Design the middle section of a small jet's right wing, which holds two control surfaces and their servos. Datum is the hinge axis at the surfaces' inner end; measure outboard along it and square to it. Bonded joints lie 70 mm inboard and 330 mm outboard. The chord at the datum is 355 mm, the section 31 mm deep, and the hinge lies at 59 % of the chord, swept 30°. The surfaces swing ±25° and meet 243 mm out. Their 3 mm steel rod starts 22 mm inboard of the datum and runs in bushes 4.5 mm across and 5 mm long. Servo hatches of 70 x 51 mm start 11 mm inboard and 228 mm outboard, 28 to 79 mm ahead of the hinge, on the lower side. Each carries a servo 10 mm thick, midway between the skins, and is held by four 2.2 mm tapping screws: 4 mm inside the opening's ends, two of them 4 mm from its rear edge, the other two 5 mm (inboard) and 8 mm (outboard) from its front edge. A 3 mm spar with 12 x 4 mm strips runs at 22 % of the chord, with cables behind it. Pushrods pull up to 36 N; air load reaches 560 Pa. The build needs two a year, down to -10 °C.

Two servo openings and a hinge cove take away much of the section, so what remains must be closed and stiff. I print it in PA12 with 1 mm skins and hexagonal cells along the span, two rows deep, open at the ends for the powder.

The cove is rounded about the hinge. Bushes sit in the wall at the datum and in a 6 mm wide lug at 243 mm, where both surfaces end anyway. The lug's eye is 7.5 mm across, which leaves 1.4 mm round the bush's seat.

Nylon shrinks more than steel in the cold, so the rod's bore runs 3.5 mm past its inner end before it meets a floor.

Each servo bay stops short of the upper skin, so the cells' webs stay there as ribs, and four 6 mm posts take the hatch screws. A 9 mm hole leads from the inner bay to the cable passage behind the spar.

The model, in CadQuery:

```python
"""Right wing middle.

Drawn first as the left one in the aircraft's axes: x toward the left wing tip, y aft from the nose, z up from the root chord.
There HINGE stands at the brief's datum, with x outboard along the hinge and y aft. The piece is then turned to lie diagonally in the printer, and mirrored.
"""

import math
import cadquery as cq

ROOT, TIP = (370, 736, 1198, 0, 22, 17, -1, -17, -10, -3), (1260, 1425, 1590, 91, 104, 109, 111, 88, 98, 109)
WING_SKIN = 1.0
CELL_WEB = 1.0
BOND = 0.15
SWEEP = 35
SPAR_AT = 0.22
SPAR_T = 3
SPAR_END_X = 1305
BOOM, BOOM_U = (12, 4), (4, 1076)  # carbon strips on the main spar: width, thickness; from and to along the spar
HINGE_AT = 0.59
HINGE_X = 691
HINGE_D = 3
ELEVONS = {"inner": (0, 243, 47), "outer": (243, 650, 286)}  # from, to, linkage
HINGE_ROD, HINGE_LUGS = (-22, 700), (243, 450)
ROD_FLOAT, ROD_FLOOR = 3.5, 2.5  # room at the rod's inner end, as the nylon shrinks more than the steel in the cold; the wall behind it
WING_CUTS = (-70, 330)  # bonded joints
PUSHROD = 62
HINGE_BUSH, LUG_W, LUG_D = (4.5, 5), 6, 7.5  # outside and length; the bushes are bonded in line on the waxed rod
SERVO_BAY, BAY_TOPS = (-58, 12, -79, -28), (9, 7.5)  # hatch, about the linkage and the hinge; ceilings of the bays
NEST = (6, -61, -23)

X, Y, Z = cq.Vector(1, 0, 0), cq.Vector(0, 1, 0), cq.Vector(0, 0, 1)


def cos(a): return math.cos(math.radians(a))


def sin(a): return math.sin(math.radians(a))


def pos(x=0, y=0, z=0):
    return cq.Location(cq.Vector(x, y, z))


def turn(axis, angle):
    return cq.Location(cq.Vector(0, 0, 0), axis, angle)


def point(place, x=0, y=0, z=0):
    return cq.Vector(*(place * pos(x, y, z)).toTuple()[0])


def block(x0, x1, y0, y1, z0, z1, at):
    return cq.Solid.makeBox(x1 - x0, y1 - y0, z1 - z0, cq.Vector(x0, y0, z0)).moved(at)


def peg(d, z0, z1, at):
    return cq.Solid.makeCylinder(d / 2, z1 - z0, cq.Vector(0, 0, z0)).moved(at)


def bar(d, a, b):
    return cq.Solid.makeCylinder(d / 2, (b - a).Length, a, b - a)


def prism(points, way, at):
    outline = cq.Wire.makePolygon([cq.Vector(p) for p in points], close=True)
    return cq.Solid.extrudeLinear(outline, [], way).moved(at)


def pierced(shape, rooms, way):
    """The shape less many long rooms that lie side by side along a way."""
    along = cq.Location(cq.Plane(cq.Vector(0, 0, 0), None, way))
    tool = cq.Compound.makeCompound([s for room in rooms for s in room.Solids()])
    return shape.moved(along.inverse).cut(tool.moved(along.inverse)).moved(along)


def foil_terms(p, q, e):
    """One side of an aerofoil as a polynomial in the root of the chord fraction, from its heights at 25, 64 and 100 %."""
    p, q = (p - 0.25 * e) / 0.375, (q - 0.64 * e) / 0.288
    a, b = (0.64 * p - 0.25 * q) / 0.39, (0.75 * q - 0.36 * p) / 0.39
    return 0, a, e, b - 2 * a, 0, a - b


def foil_height(heights, f):
    return sum(c * math.sqrt(max(f, 0)) ** k for k, c in enumerate(foil_terms(*heights)))


def row_at(x):
    """The streamwise section at x in the wing."""
    return [a + (b - a) * (x - ROOT[0]) / (TIP[0] - ROOT[0]) for a, b in zip(ROOT, TIP)]


def row_sides(r):
    return [z - r[3] for z in r[4:7]], [z - r[3] for z in r[7:10]]


def poles(terms):
    """Bezier heights of a polynomial of the fifth degree."""
    return [sum(math.comb(k, j) / math.comb(5, j) * terms[j] for j in range(k + 1)) for k in range(6)]


def row_foil(x):
    r = row_at(x)
    top, bottom = [[cq.Vector(x, r[1] + (r[2] - r[1]) * f, r[3] + h) for f, h in zip(poles((0, 0, 1, 0, 0, 0)), poles(foil_terms(*side)))] for side in row_sides(r)]
    return cq.Wire.assembleEdges([cq.Edge.makeBezier(top), cq.Edge.makeLine(top[-1], bottom[-1]), cq.Edge.makeBezier(bottom[::-1])])


def skin_z(x, y, side):
    """Height of the upper (1) or lower (-1) skin; side 0 is midway between them."""
    r = row_at(x)
    top, bottom = [r[3] + foil_height(h, (y - r[1]) / (r[2] - r[1])) for h in row_sides(r)]
    return (top + bottom + side * (top - bottom)) / 2


def on_chord(x, f, side=0):
    r = row_at(x)
    y = r[1] + f * (r[2] - r[1])
    return cq.Vector(x, y, skin_z(x, y, side))


SPAR = pos(ROOT[0], on_chord(ROOT[0], SPAR_AT).y, 0) * turn(Z, SWEEP)
OUTBOARD = cq.Vector(cos(SWEEP), sin(SWEEP), 0)
SPANWISE = (OUTBOARD + Z * ((on_chord(TIP[0], SPAR_AT).z - on_chord(ROOT[0], SPAR_AT).z) * cos(SWEEP) / (TIP[0] - ROOT[0]))).normalized()
HINGE_WAY = (on_chord(TIP[0], HINGE_AT) - on_chord(HINGE_X, HINGE_AT)).normalized()
HINGE_UP = HINGE_WAY.cross(Z.cross(HINGE_WAY)).normalized()
HINGE = cq.Location(cq.Plane(on_chord(HINGE_X, HINGE_AT), HINGE_WAY, HINGE_UP))
BUSH_SEATS = [ELEVONS["inner"][0], HINGE_LUGS[0] + LUG_W / 2]
HINGE_BUSHES = [HINGE * pos(s) * turn(Y, 90) for s in BUSH_SEATS]


def station(s):
    """On the hinge at a linkage, tilted so that the servo ahead of it lies midway between the skins."""
    p = point(HINGE, s - 25, -PUSHROD)
    return HINGE * pos(s) * turn(X, -math.degrees(math.atan2(skin_z(p.x, p.y, 0) - p.z, PUSHROD)))


def underside(place, x, y):
    """z of the wing's lower skin in a station's axes."""
    z = 0
    for _ in range(4):
        p = point(place, x, y, z)
        z += skin_z(p.x, p.y, -1) - p.z
    return z


STATIONS = {k: station(e[2]) for k, e in ELEVONS.items()}
HATCH_SCREWS = [s * pos(x, y, underside(s, x, y) + 1.9) * turn(X, 180)
                for s in STATIONS.values()
                for x in (SERVO_BAY[0] + 4, SERVO_BAY[1] - 4)
                for y in (SERVO_BAY[2] + (5 if x < 0 else 8), SERVO_BAY[3] - 4)]


def spar_edges(u):
    """Lower and upper edge of the main spar at u along it."""
    p = point(SPAR, u)
    return [round(skin_z(p.x, p.y, s) - s * (WING_SKIN + 0.7), 1) for s in (-1, 1)]


def spar_outline():
    joint = (TIP[0] - ROOT[0]) / cos(SWEEP)
    (low, high), (tip_low, tip_high) = spar_edges(0), spar_edges(joint)
    reach = (SPAR_END_X - ROOT[0]) / cos(SWEEP)
    middle = (tip_low + tip_high) / 2 + (reach - joint) * SPANWISE.z + 1
    return [(0, low), (joint, tip_low), (reach, middle - 3), (reach, middle + 3), (joint, tip_high), (0, high)]


def spar_slot():
    outline = spar_outline()
    low = len(outline) // 2
    points = [(u + (0.5 if u else -6), -SPAR_T / 2 - BOND, z + (-0.3 if i < low else 0.3) - (0 if u else 6 * SPANWISE.z)) for i, (u, z) in enumerate(outline)]
    return prism(points, Y * (SPAR_T + 2 * BOND), SPAR)


def boom_edges(u):
    """Outer faces of the lower and the upper strip at u along the main spar."""
    ps = [point(SPAR, u, -SPAR_T / 2 - v) for v in (0, BOOM[0] + BOND)]
    return [s * (min(s * skin_z(p.x, p.y, s) for p in ps) - WING_SKIN - 0.7) for s in (-1, 1)]


BOOM_LINES = [[cq.Vector(u, -SPAR_T / 2 - 0.05, boom_edges(u)[k] + (0.5 - k) * BOOM[1]) for u in BOOM_U] for k in (0, 1)]


def main_slot():
    """The slot for the main spar and its strips."""
    corners = [a + (b - a) * f + Z * (s * (BOOM[1] / 2 + BOND)) + Y * 0.2 for (a, b), s in zip(BOOM_LINES, (-1, 1)) for f in (-0.02, 1.02)[::-s]]
    return spar_slot().fuse(prism(corners, Y * -(BOOM[0] + 0.2 + BOND), SPAR))


def wing():
    return cq.Solid.makeLoft([row_foil(x) for x in (ROOT[0] + 0.05, TIP[0] - 0.05)], True)


def inset(points, by):
    """A convex polygon, anticlockwise, with its sides moved inward."""
    out = []
    for a, b, c in zip(points[-1:] + points, points, points[1:] + points[:1]):
        n, m = [X.cross(d.normalized()) for d in (b - a, c - b)]
        out.append(b + (n + m) * (by / (1 + n.dot(m))))
    return out


def cells(x0, x1, start, end, columns, rows):
    """Cells along the span between two lines of the wing: hexagons in so many rows, or plain boxes where rows is 0."""
    if rows:
        corners = ((2, 0), (1, 1), (-1, 1), (-2, 0), (-1, -1), (1, -1))
        shapes = [[(min(max(3 * c + du, 0), 3 * columns) / (3 * columns), (v + dv) / rows) for du, dv in corners if abs(v + dv) <= rows and (abs(du) < 2 or abs(v) == rows or 0 <= 3 * c + du <= 3 * columns)]
                  for c in range(columns + 1) for v in range(1 - rows - c % 2, rows + 1, 2)]
    else:
        shapes = [[((c + du) / columns, v) for du, v in ((1, -1), (1, 1), (0, 1), (0, -1))] for c in range(columns)]
    return [cell(x0, x1, start, end, shape) for shape in shapes]


def cell(x0, x1, start, end, shape):
    def outline(x):
        points = []
        for u, v in shape:
            f = start(x) + u * (end(x) - start(x))
            middle = on_chord(x, f)
            points.append(middle + Z * (v * (on_chord(x, f, 1).z - middle.z - WING_SKIN + CELL_WEB / 2)))
        return cq.Wire.makePolygon(inset(points, CELL_WEB / 2), close=True)
    return cq.Solid.makeLoft([outline(x0), outline(x1)], True)


def line(f, aft=0):
    """A line of the wing at a chord fraction, moved aft by some millimetres."""
    return lambda x: f + aft / (row_at(x)[2] - row_at(x)[1])


def cove_line(x):
    return line(HINGE_AT, -1.2 * (on_chord(x, HINGE_AT, 1).z - on_chord(x, HINGE_AT).z) - 2.5)(x)


SLEEVE, PASSAGE_TO = 3.2, 0.295
OVAL = [(1, -0.4), (1, 0.4), (0.88, 0.8), (0.68, 1), (0.32, 1), (0.12, 0.8), (0, 0.4), (0, -0.4), (0.12, -0.8), (0.32, -1), (0.68, -1), (0.88, -0.8)]


def nose_cells(x0, x1, columns, rows):
    """The cells ahead of the main spar, and the cable passage behind it."""
    ahead = line(SPAR_AT, -SLEEVE - BOOM[0] / cos(SWEEP))
    return [*cells(x0, x1, line(0.015), line(0.06), 1, 0), *cells(x0, x1, line(0.06), ahead, columns, rows), cell(x0, x1, line(SPAR_AT, SLEEVE), line(PASSAGE_TO), OVAL)]


def along_hinge(s0, s1):
    return block(s0, s1, -600, 400, -150, 150, HINGE)


def on_hinge(d, s0, s1):
    return bar(d, point(HINGE, s0), point(HINGE, s1))


def half_depth(s):
    p = point(HINGE, s)
    return (skin_z(p.x, p.y, 1) - p.z) * HINGE_UP.z


def hinge_cone(s0, s1, more):
    return cq.Solid.makeCone(half_depth(s0) + more, half_depth(s1) + more, s1 - s0).moved(HINGE * pos(s0) * turn(Y, 90))


def hinge_bore():
    """The rod's way, which it clears all round, with the seats for this piece's bushes."""
    way = on_hinge(HINGE_D + 0.6, HINGE_ROD[0] - ROD_FLOAT, HINGE_ROD[1] + 20)
    return way.fuse(*[peg(HINGE_BUSH[0] + 0.2, -HINGE_BUSH[1], 0.2, p) for p in HINGE_BUSHES])


def elevon_recess():
    """The cove that the elevons turn in, less the lugs that carry their rod."""
    s0, s1 = ELEVONS["inner"][0], ELEVONS["outer"][1]
    behind = prism([(s0, -0.6 * half_depth(s0), -60), (s1, -0.6 * half_depth(s1), -60), (s1, 200, -60), (s0, 200, -60)], Z * 120, HINGE)
    lugs = [block(s - LUG_W / 2, s + LUG_W / 2, -20, 0, -3, 3, HINGE).fuse(on_hinge(LUG_D, s - LUG_W / 2, s + LUG_W / 2)) for s in HINGE_LUGS]
    return behind.fuse(hinge_cone(s0, s1, 0.8)).cut(*lugs)


def servo_opening(k, top):
    x0, x1, y0, y1 = SERVO_BAY
    box = (
        cq.Workplane("XY", origin=((x0 + x1) / 2, (y0 + y1) / 2, -40))
        .rect(x1 - x0, y1 - y0)
        .extrude(top + 40)
        .edges("|Z")
        .fillet(4)
    )
    return box.val().moved(STATIONS[k])


SERVO_LEAD = [point(STATIONS["inner"], SERVO_BAY[0] + 20, SERVO_BAY[2] + 3)]  # from the inner servo's bay to the cable passage
SERVO_LEAD.append(on_chord(SERVO_LEAD[0].x - 3, (SPAR_AT + PASSAGE_TO) / 2 + 0.01))


def screw_post(p):
    at = point(p)
    return peg(6, at.z + 0.6 - skin_z(at.x, at.y, 1), -1.1, p).cut(peg(1.8, -7.5, 0, p))


def make_left_wing_middle():
    x0, x1 = 540, 1090
    rooms = nose_cells(x0, x1, 2, 2) + cells(x0, x1, line(PASSAGE_TO), cove_line, 5, 2)
    rooms += [c.intersect(along_hinge(-99, -2)) for c in cells(x0, 720, line(HINGE_AT, 4), line(0.94), 5, 0)]
    rooms += [c.intersect(along_hinge(-99, HINGE_ROD[0] - ROD_FLOAT - ROD_FLOOR)) for c in cells(x0, 720, cove_line, line(HINGE_AT, 4), 1, 0)]
    shell = (
        wing()
        .intersect(along_hinge(WING_CUTS[0] + 0.05, WING_CUTS[1] - 0.05))
        .cut(elevon_recess(), *[servo_opening(k, top) for k, top in zip(STATIONS, BAY_TOPS)])
        .cut(hinge_bore())
    )
    shell = pierced(shell, [*rooms, main_slot()], SPANWISE)
    piece = shell.cut(bar(9, *SERVO_LEAD)).fuse(*[screw_post(p) for p in HATCH_SCREWS])
    return piece.moved(turn(X, NEST[0]) * turn(Y, NEST[1]) * turn(Z, NEST[2]))


piece = make_left_wing_middle()

result = cq.Workplane(obj=piece).clean().mirror("YZ")
```
